- Retains a rubber stopper in the cap of a blood tube, and lets a needle pass to the rubber.
- Datum: the plane where it rests on the rubber. The rubber head is 13.5 mm across, with a 6.6 mm well in its middle.
- The cap's pocket is 13.8 mm wide. Its lip narrows to 13.2 mm along a ramp at 40 degrees from the axis, which ends 1.5 mm above the datum.
- It is pushed in from above, past the lip, by a machine fed in bulk at 12,000 an hour.
- Needle: up to 0.9 mm thick, up to 0.6 mm off the axis.
- The rubber pushes up with about 40 N at rest and as much as 110 N for a moment in capping.
- Sterilised at 25 kGy, used once; 50 million a year.

Bulk feeding settles the shape: both edges carry the same ramp, so the ring works either way up. One ramp leads it past the 13.2 mm lip, and the other seats under it. The rim is 13.8 mm across to fill the pocket, and the 1.5 mm thickness fills the height under the lip.

The hole is 7 mm, a little wider than the rubber's well, with 0.3 mm chamfers to guide the needle. An off-centre needle reaches only 1.05 mm from the axis, so it has ample room.

The rubber pushes up about 1.6 mm inside the lip, which tries to dish the ring. By hand, 110 N gives about 30 MPa near the hole's edge, close to polypropylene's yield, and the resting 40 N gives about 11 MPa. The capping peak is short, but it needs testing.

Medical PP is stiff enough to hold the snap, and in a radiation-stabilised grade it stands the 25 kGy; other grades can turn brittle. It is injection moulded with a pin gate in one face, away from the rim that snaps.

CAD program (OpenSCAD, mm):

```openscad
// Ring. The same either way up: one ramp of its rim leads it in, the other seats under the cap's lip.

$fn = 96;

POCKET_D = 13.8;
LIP_BORE = 13.2;
LIP_RAMP = 40;  // from the axis, to match the ramp of the cap's lip
INSIDE_R = 0.3;
RAMP_HEIGHT = (POCKET_D - LIP_BORE) / 2 / tan(LIP_RAMP);
RING_HOLE = 7;
RING_THICKNESS = 1.5;
RING_CHAMFER = 0.3;

// Points of an arc about centre c, from angle a to angle b.
function arc(c, r, a, b, steps = 8) =
    [for (i = [0 : steps]) let (t = a + (b - a) * i / steps) c + r * [cos(t), sin(t)]];

module section() {
    round_x = POCKET_D / 2 - INSIDE_R;
    round_z = RAMP_HEIGHT + INSIDE_R * tan(LIP_RAMP / 2);

    polygon(concat(
        [[LIP_BORE / 2, 0]],
        arc([round_x, round_z], INSIDE_R, -LIP_RAMP, 0),
        arc([round_x, RING_THICKNESS - round_z], INSIDE_R, 0, LIP_RAMP),
        [
            [LIP_BORE / 2, RING_THICKNESS],
            // lead-in for the needle
            [RING_HOLE / 2 + RING_CHAMFER, RING_THICKNESS],
            [RING_HOLE / 2, RING_THICKNESS - RING_CHAMFER],
            [RING_HOLE / 2, RING_CHAMFER],
            [RING_HOLE / 2 + RING_CHAMFER, 0]
        ]
    ));
}

module ring() {
    rotate_extrude() section();
}

ring();
```
